- A bogie of two side plates rocks on a pin at the end of a suspension arm. This part ends its swing by meeting the arm's edge.
- It lies across the bogie, parallel to the pin and 120 mm from it.
- The plates are 6 mm thick and must stand 53.4 mm apart, square to each other. This part also sets that gap. Their holes will be cut to suit.
- The arm's own two plates, 6 mm each with 26 mm between them, strike it near its middle.
- Load: the bogie's 2.95 kN all on one axle, 203 mm from the pin. The arm's straight edge runs 38 mm beside the pin's axis and pushes square to itself, at a lever of 109 mm, so 5.5 kN here, as a blow.
- Nothing may stand out beyond the plates, where the wheels run.
- 480 a year, in mud.

Two jobs meet in one bar: a buffer for the arm and a spacer for the plates. Shoulders do the second without a jig, so it is a turned piece rather than a plain rod.

The middle is 24 mm bright S355 bar, 53.4 mm long between the shoulders. Each end has an 18 mm spigot, which leaves a 3 mm shoulder all round; about 2 mm of it, inside the chamfer, seats the plate. The spigots are 6 mm long and end flush with the plates' outer faces, where they are welded; nothing reaches towards the wheels.

Strength is no issue. The arm's plates push 2.75 kN each, about 14 mm from the middle of the bogie plates. That makes 38 N·m, or 28 MPa in the 24 mm section, which leaves a wide margin for blows.

A 0.8 mm chamfer on each outer corner helps the spigots into their holes.

The part in CadQuery (millimetres):

```python
"""Bogie stop."""

import cadquery as cq

PLATE = 6
BOGIE_GAP = 53.4
STOP_D = 24
STOP_SPIGOT = 18
LEAD_IN = 0.8

# a lead-in chamfer on every outside corner
spigots = (
    cq.Workplane("XY")
    .cylinder(BOGIE_GAP + 2 * PLATE, STOP_SPIGOT / 2)
    .edges("%CIRCLE")
    .chamfer(LEAD_IN)
)

stop = (
    cq.Workplane("XY")
    .cylinder(BOGIE_GAP, STOP_D / 2)
    .edges("%CIRCLE")
    .chamfer(LEAD_IN)
    .union(spigots)
)

result = stop
```
